In a screwdriving head, two carriages slide up against coil springs, and each spring needs something to keep it straight and to end the carriage's travel after 14 mm. Take the carriage's top face as zero: it has an M4 thread at least 9.5 mm deep, and a fixed bar lies from 70 to 78 mm above it, with a 3.4 mm hole on the same axis. The springs are 94 and 102 mm long when free, with inside diameters of 6.1 and 6.3 mm. An M3 x 30 screw comes down through the bar, and its head stops the carriage's return. In a crash the bar can press down with 146 N. Indoor use, 600 pieces a year.

A free spring about 100 mm long and 8 mm wide would buckle, so a 5 mm post runs up inside it, with at least 0.5 mm of room all round. That is a stock size of bright bar: 303 stainless is sawn to length, and only its ends and one cross hole are worked.

The post stands 56 mm tall. Its top therefore meets the bar after 70 - 56 = 14 mm, and the guide is also the upper stop. The M3 screw reaches down to 48 mm, so it holds by 8 mm in a 9 mm thread.

The foot is an M4 thread 8 mm long with a relief under the shoulder, so that the shoulder seats flat. That ring, 5 over 4 mm, takes the 146 N at 21 MPa. A 1.8 mm cross hole at 36 mm takes a pin for screwing the post in, as a round bar has no flats for a key.

The part in OpenSCAD (millimetres):

```openscad
// Float post. Screwed in with thread lock, by a pin through its cross hole.

$fn = 96;

FLOAT_TRAVEL = 14;
MOUNT_ZS = [452, 462];
POST_D = 5;
POST_FOOT = [4, 8];
POST_THREAD = 9;
SPRING_BAR_ZS = [532, 540];
SPRING_L = SPRING_BAR_ZS[0] - MOUNT_ZS[1];
RELIEF = 1.3;
POST_PIN = [1.8, 36];
eps = 0.01;

// A profile of [diameter, z] points revolved about z.
module turned(points) {
    rotate_extrude()
        polygon([for (p = points) [p[0] / 2, p[1]]]);
}

top = SPRING_L - FLOAT_TRAVEL;
foot = POST_FOOT[0];
length = POST_FOOT[1];

difference() {
    turned([
        [0, -length], [foot - 1, -length], [foot, 0.5 - length],
        [foot, -RELIEF], [foot - 1, -RELIEF], [foot - 1, 0],
        [POST_D, 0], [POST_D, top], [3, top],
        [3, top - POST_THREAD], [2.5, top - POST_THREAD],
        [2.5, top - POST_THREAD - 1], [0, top - POST_THREAD - 1]
    ]);
    translate([0, 0, POST_PIN[1]])
        rotate([90, 0, 0])
            cylinder(d = POST_PIN[0], h = POST_D + 2 * eps, center = true);
}
```
